Front half of the chest cover for a 2.1 kg desk robot that may fall on its face. Heights are above the floor; other sizes count from the spine's axis.

- It meets the rear half in the plane of that axis.
- M3 screws come from behind through a plate whose front face is 10 mm behind the axis, at 37.5 mm either side, height 414.6, and 42 mm either side, height 331. A nearer plate has 8.6 mm holes there.
- The battery box is 76 wide and 39 high, centred at 370; its front is 37 mm forward.
- Round shoulder collars, 34.6 across, turn at height 397, from 68.4 mm out.
- The neck fork, 39 wide with 10.5 mm round ends, nods about height 432.
- The waist cover's top edge peaks at 320 in the middle and falls 0.19 mm per mm sideways.
- The spine, 20 mm square, comes in through the cover's bottom. The neck's servo, 20 wide, and the nearer plate, whose front face is 12 mm forward, stand out through its top.
- It bears the maker's mark, two strokes cut in.
- 100 a year.

A faceted shell with carved strokes and deep posts, 100 times a year, doesn't pay for a mould. I print it in PA12 powder and paint it.

The front stands 43 mm forward. The strokes are cut 3 mm deep, more than the wall, so a backing behind them leaves 1.4 mm at their floor and still clears the battery box by 1.6 mm.

Elsewhere the skin is 1.4 mm, because the chest takes knocks. It thickens to 1.8 mm at the parting, where a 1.5 mm tongue enters the rear half and keeps the edges level.

Four 8 mm posts run through the nearer plate and end on the rear one. The screws clamp plate and covers together there, in brass inserts, so the frame carries the shell. Cut-outs leave 1 mm round the collars and 1.2 mm round the neck fork's ends. The lower hem follows the waist cover's slope.

CAD program (CadQuery, mm):

```python
"""Chest front."""

import math
import cadquery as cq

NECK_Z = 432
SHOULDER_Z = 397
CASE_T = 20  # width of the neck's servo
ARM_W = 20
SHEET = 2
CHEEK_R = 10.5
INSERT_M3 = 4
SPINE = 20
PELVIS_BOLTS, CHEST_BOLTS = (249, 257), (331, 345)
CHEST_POSTS = [(-37.5, 414.6), (37.5, 414.6), (-42, 331), (42, 331)]
WALL = 1.8
THICK_SKIN = 1.4
LIP, LIP_PLAY = 1.5, 0.2  # tongue between two halves
PLAY = 0.3
BIG_POST_D = 8


def both_sides(corners):
    return corners + [(-x, y, z) for x, y, z in corners if x]


def front_and_back(corners):
    return corners + [(x, -y, z) for x, y, z in corners if y]


CHEST_BACK = 46
CHEST = both_sides([(0, -43, 393.1), (34.3, -41.2, 390.2), (41.5, -40.8, 344.8), (0, -43, 349.6), (28.4, -27, 418), (0, -28, 418),
                    (0, -31.2, 320.2), (52, CHEST_BACK, 402), (58, CHEST_BACK, 362), (47, CHEST_BACK, 336), (28.4, 28, 418), (0, 31.2, 320.2)]
                   + front_and_back([(70.3, -21, 419.7), (71.3, -22, 363.3), (53.6, -22, 310.1), (36.8, -6, 431.4), (70.2, -9, 424.3)]))
CHEST_HEM, CHEST_HEM_SLOPE = 320.2, 0.188  # the lower edge rises to the middle
NECK_SCOOP = [(-28.4, 417.6), (28.4, 417.6), (38, 433), (-38, 433)]
NECK_SEAT = both_sides(front_and_back([(27, -23, 416), (22, -13.5, 421)]))
STROKES = [[(-12.3, 379.8), (-11.1, 375), (-5.7, 373.8), (3, 376.4), (9.4, 377.4), (9.4, 380.4), (5.2, 382.3), (-1.5, 379.8)],
           [(-20.2, 364.7), (-17.8, 359.9), (2, 361.6), (18.5, 360.8), (16.7, 365.2), (11.8, 367.7), (10, 365.9), (-14, 363.9)]]
STROKE_BACKING = (-23, 21), (357, 385)
STROKE_FACE, STROKE_FLOOR, STROKE_NARROWS = -43.2, -40, (0.9, 0.4)
SHOULDER_COLLAR_R = 17.3
CHEST_TONGUE = (300, 415)


def block(x, y, z):
    """A box between two values each of x, y and z."""
    return (cq.Workplane("XY")
            .box(x[1] - x[0], y[1] - y[0], z[1] - z[0], centered=False)
            .translate((x[0], y[0], z[0])))


def rods(d, points, y0, y1):
    """Round bars along y, through points (x, z)."""
    return cq.Workplane("XZ", origin=(0, y0, 0)).pushPoints(points).circle(d / 2).extrude(y0 - y1)


def drum(r, x0, x1, z):
    """A round bar along x."""
    return cq.Workplane("YZ", origin=(x0, 0, z)).circle(r).extrude(x1 - x0)


def prism_y(outline):
    return cq.Workplane("XZ").polyline(outline).close().extrude(60, both=True)


def facets(corners):
    """The facets of the convex body between corners, each as its outward normal and its own corners in order."""
    points = [cq.Vector(*corner) for corner in corners]
    found = {}
    for i, a in enumerate(points):
        for j, b in enumerate(points[:i]):
            for c in points[:j]:
                normal = (b - a).cross(c - a)
                if normal.Length < 1e-6:
                    continue
                normal = normal.normalized()
                nx, ny, nz = normal.toTuple()
                level = normal.dot(a)
                heights = [nx * x + ny * y + nz * z - level for x, y, z in corners]
                if max(heights) > 1e-6:
                    if min(heights) < -1e-6:
                        continue
                    normal = normal * -1
                found[tuple(k for k, h in enumerate(heights) if abs(h) < 1e-6)] = normal

    result = []
    for indices, normal in found.items():
        rim = [points[k] for k in indices]
        middle = sum(rim, cq.Vector(0, 0, 0)) * (1 / len(rim))
        arm = rim[0] - middle
        rim.sort(key=lambda p: math.atan2(normal.dot(arm.cross(p - middle)), arm.dot(p - middle)))
        result.append((normal, rim))
    return result


def faceted(corners, wall=0):
    """The convex body between corners; with wall, the room inside it."""
    sides = facets(corners)
    faces = [cq.Face.makeFromWires(cq.Wire.makePolygon(rim, close=True)) for _, rim in sides]
    body = cq.Workplane(obj=cq.Solid.makeSolid(cq.Shell.makeShell(faces)))
    if wall:
        for normal, rim in sides:
            plane = cq.Plane(origin=rim[0] - normal * wall, normal=normal)
            body = body.cut(cq.Workplane(plane).rect(500, 500).extrude(20))
    return body


def chest_body(wall):
    (floor_x, floor), (top_x, top) = NECK_SCOOP[1:3]
    floor_x, floor, top_x = floor_x + wall * 0.6, floor - wall, top_x + wall * 1.2
    hem = CHEST_HEM + wall
    hem_side = hem - 80 * CHEST_HEM_SLOPE
    return (faceted(CHEST, wall)
            .cut(prism_y([(0, hem), (80, hem_side), (80, hem - 60), (-80, hem - 60), (-80, hem_side)]))
            .cut(prism_y([(floor_x, floor), (top_x, top), (-top_x, top), (-floor_x, floor)])))


# The wall stays full beside the parting, behind the strokes and under the neck.
skin = chest_body(0)
room = (chest_body(THICK_SKIN)
        .cut(block((-99, 99), (-3, 4), (-500, 500)))
        .cut(block(STROKE_BACKING[0], (-60, 0), STROKE_BACKING[1]))
        .cut(block((-28, 28), (-24, 24), (CHEST_TONGUE[1], NECK_Z)))
        .union(chest_body(WALL)))

# The front half of the hollow skin, with a tongue that stands in a rebate of the rear one
front = block((-99, 99), (-99, 0), (200, 500))
rim = skin.intersect(front).faces(">Y").val().outerWire()
rim = rim.offset2D(-(WALL + LIP_PLAY) / 2, "intersection")[0]
tongue = (cq.Workplane(obj=cq.Solid.extrudeLinear(rim, [], cq.Vector(0, LIP, 0)))
          .intersect(block((-99, 99), (-99, 99), CHEST_TONGUE))
          .cut(room))
part = skin.cut(room).intersect(front).union(tongue)

# Posts, cut off where they meet the skin
part = part.union(rods(BIG_POST_D, CHEST_POSTS, -60, ARM_W / 2).intersect(skin))
part = part.cut(rods(INSERT_M3, CHEST_POSTS, ARM_W / 2 - 7, ARM_W / 2))

part = part.union(faceted(NECK_SEAT).intersect(block((-40, 40), (-40, 0), (400, 440))))
part = part.cut(block((-CASE_T / 2 - 0.5, CASE_T / 2 + 0.5), (-ARM_W / 2 - SHEET - 0.3, 16), (410, 425)))
part = part.cut(drum(CHEEK_R + 1.2, -20.7, 20.7, NECK_Z))
for x in (-75, 65):
    part = part.cut(drum(SHOULDER_COLLAR_R + 1, x, x + 10, SHOULDER_Z))
half = SPINE / 2 + PLAY
part = part.cut(block((-half, half), (-half, half), (PELVIS_BOLTS[0], CHEST_BOLTS[0])))

part = part.union(block(STROKE_BACKING[0], (STROKE_FLOOR - 1.4, STROKE_FLOOR + 1.4), STROKE_BACKING[1]))
for stroke in STROKES:  # carved, with sloping flanks
    middle = [(min(values) + max(values)) / 2 for values in zip(*stroke)]
    floor = [tuple(m + (v - m) * share for v, m, share in zip(corner, middle, STROKE_NARROWS)) for corner in stroke]
    outlines = [cq.Wire.makePolygon([cq.Vector(x, y, z) for x, z in corners], close=True)
                for y, corners in ((STROKE_FACE, stroke), (STROKE_FLOOR, floor))]
    part = part.cut(cq.Workplane(obj=cq.Solid.makeLoft(outlines, True)))

result = part
```
